The neck joins a kettle's handle to spout and vessel, and houses the whistle cap's linkage. Points are (x, z): x from the kettle's axis toward the spout, z up from the stove, in mm.

- Vessel: arc of radius 64 about (21, 44.5).
- Spout: 27 mm tube from (68.5, 83.6), 39.5° above level, 36 long. It stands on a flat in the vessel and has a root bead 32 across and 2 high.
- Grip: end face through (41, 177), 20 wide, its normal 30° above level toward the back.
- Handle rod: 6 mm, lies inside on a 53 mm arc about (26, 132).
- Cap: hinged at (78.5, 134). Its 12 mm wide arm leaves forward, 50.5° below level when shut, swings up 62° and must stop there. The arm's top lies 4 mm from the hinge's centre line, its underside 3 mm. The hinge takes 190 N.
- Thumb rod: 7.5 mm, through (66.7, 172.5), leaning back 3.5°. It rocks slightly.
- Cover and foot brace: 15.8 mm wide, lie inside. The cover meets the walls' edges on an arc of radius 41 about (26, 130.5).
- The linkage is fitted from the lid's side.
- Lift: 75 N at x = 0.
- 100,000 a year.

The linkage goes in from the lid's side, so the neck is a channel open that way. It is pressed from 1.5 mm 304, 19 mm wide, with 7 mm outer corners. The crown's outer radius of 57.5 mm lays its inside against the handle rod.

At the bottom a notching cutter copes the crown to the 27 mm spout, and the two walls end in toes on the vessel. The foot is cut back round the spout's root, which also lets water drain.

The cap's arm passes through a window 12.5 mm wide. The window's upper edge, at 139 mm, is the stop at 62°. Between window and hinge hole each wall keeps about 2.6 mm of metal, at mid-thickness, to carry its half of the 190 N.

The thumb rod gets an 8.2 mm hole, so that it can rock. This hole and the 2.1 mm hinge hole are drilled after the neck is welded on, in a jig that sits on the spout's mouth. The cap then seats whatever the weld has pulled.

The part in CadQuery (millimetres):

```python
"""Neck. A curved channel, open toward the lid; its toes stand on the dome and its crown is coped to the spout.

The part's origin is the centre of the crown's arc, (26, 132) in the brief; the points below are in the brief's datum.
"""

from math import cos, radians, sin, tan
import cadquery as cq


def ray(length, angle):
    return cq.Vector(length * cos(radians(angle)), length * sin(radians(angle)))


def place(point, angle=90):
    """A frame at a point (x, z) of the middle plane, whose z axis rises at the angle."""
    along = ray(1, angle)
    return cq.Plane(origin=(point.x, 0, point.y), xDir=(along.y, 0, -along.x), normal=(along.x, 0, along.y))


SHOULDER, SHOULDER_R = cq.Vector(21, 44.5), 64  # the arc of the upper dome
CREASE_ANGLE, TOP_ANGLE = 16, 72
CREASE, TOP = (SHOULDER + ray(SHOULDER_R, a) for a in (CREASE_ANGLE, TOP_ANGLE))
SPOUT_D, SPOUT_LENGTH, SPOUT_ANGLE = 27, 36, 39.5
SEAT_DEPTH = 2.5
SEAT_BLEND = 10
ROOT = SHOULDER + ray(SHOULDER_R - SEAT_DEPTH, SPOUT_ANGLE)
NECK, NECK_R, NECK_CORNER = cq.Vector(26, 132), 57.5, 7  # the arc of its crown
NECK_W, NECK_T = 19, 1.5
COVER = cq.Vector(26, 130.5)
COVER_R = 39
COVER_RISE = 2
JOINT, JOINT_ANGLE, JOINT_TRIM = cq.Vector(41, 177), 150, 0.06  # where the grip meets the neck
RELIEF = [(0, 16), (6, 9)]  # the foot's edge over the spout's bead, where it drains: along the spout's axis, above it
TOE_Y = NECK_W / 2 - NECK_T + 0.4  # where the walls bear on the dome
PIVOT = cq.Vector(78.5, 134)
PIN_HOLE = 2.1
SWING, TAIL = 62, 9  # the cap's opening and the crank that the rod pushes
LINK = PIVOT + ray(TAIL, 180 - SWING / 2)
HUB_R = 4
ARM_W = 12
OPEN = radians(SPOUT_ANGLE - 90 + SWING)  # the arm's slope where the window's upper edge stops it
WINDOW_W, WINDOW_LOW, WINDOW_CORNER = ARM_W + 0.5, 123, 0.5
WINDOW_TOP = PIVOT.y + HUB_R / cos(OPEN) + (NECK.x + NECK_R - PIVOT.x) * tan(OPEN)
ROD_D = 7.5
ROD_LEAN = 3.5
ROD_OFFSET, ROD_HOLE, GUIDE_Z = 2, 8.2, 34
GUIDE = LINK + ray(GUIDE_Z, 90 + ROD_LEAN) - ray(ROD_OFFSET, ROD_LEAN)


def dome_form():
    """The upper dome's outside, with a flat for the spout."""
    crown = SHOULDER + ray(SHOULDER_R, (CREASE_ANGLE + TOP_ANGLE) / 2)
    form = (
        cq.Workplane("YZ")
        .moveTo(0, CREASE.y)
        .lineTo(CREASE.x, CREASE.y)
        .threePointArc((crown.x, crown.y), (TOP.x, TOP.y))
        .lineTo(0, TOP.y)
        .close()
        .revolve(360, (0, 0, 0), (0, 1, 0))
    )
    above_seat = cq.Workplane(place(ROOT, SPOUT_ANGLE)).box(
        2 * SHOULDER_R, 2 * SHOULDER_R, SHOULDER_R, centered=(True, True, False)
    )
    return (
        form.cut(above_seat)
        .faces(cq.selectors.NearestToPointSelector((ROOT.x, 0, ROOT.y)))
        .edges()
        .fillet(SEAT_BLEND)
    )


def neck_form(inset):
    """Half a disc with a rounded rim: the neck's outside, or the room inside it."""
    radius = NECK_R - inset
    half = (
        cq.Sketch()
        .push([(0, radius / 2)])
        .rect(NECK_W - 2 * inset, radius)
        .reset()
        .vertices(">Y")
        .fillet(NECK_CORNER - inset)
    )
    return cq.Workplane("YZ").placeSketch(half).revolve(180, (0, 0, 0), (1, 0, 0))


cover = cq.Workplane("XZ", origin=(COVER.x - NECK.x, 0, COVER.y - NECK.y)).cylinder(
    2 * NECK_W, COVER_R + COVER_RISE
)

# the grip's face above and a section of the dome below
grip = (
    cq.Workplane(place(JOINT - NECK, JOINT_ANGLE))
    .workplane(offset=-JOINT_TRIM)
    .box(4 * NECK_R, 4 * NECK_R, 2 * NECK_R, centered=(True, True, False))
)
dome = (
    cq.Workplane("XZ", origin=(0, -TOE_Y, 0))
    .add(dome_form().val())
    .section()
    .faces()
    .extrude(2 * NECK_W, combine=False)
    .translate((-NECK.x, TOE_Y + NECK_W, -NECK.y))
)

foot = ROOT - NECK
axis = ray(1, SPOUT_ANGLE)
relief = (
    cq.Workplane(cq.Plane(origin=(foot.x, NECK_W, foot.y), xDir=(axis.x, 0, axis.y), normal=(0, -1, 0)))
    .polyline([(0, 0), (RELIEF[-1][0], 0), *RELIEF[::-1]])
    .close()
    .extrude(2 * NECK_W)
)
spout = cq.Workplane(place(foot, SPOUT_ANGLE)).circle(SPOUT_D / 2).extrude(SPOUT_LENGTH)
rod = cq.Workplane(place(GUIDE - NECK, 90 + ROD_LEAN)).cylinder(3 * ROD_D, ROD_HOLE / 2)
window = (
    cq.Workplane("YZ")
    .center(0, (WINDOW_LOW + WINDOW_TOP) / 2 - NECK.y)
    .rect(WINDOW_W, WINDOW_TOP - WINDOW_LOW)
    .extrude(NECK_R)
    .edges("|X")
    .fillet(WINDOW_CORNER)
)
pin = cq.Workplane("XZ", origin=(PIVOT.x - NECK.x, 0, PIVOT.y - NECK.y)).cylinder(2 * NECK_W, PIN_HOLE / 2)

result = (
    neck_form(0)
    .cut(neck_form(NECK_T))
    .cut(cover)
    .cut(grip)
    .cut(dome)
    .cut(relief)
    .cut(spout)
    .cut(rod)
    .cut(window)
    .cut(pin)
)
```
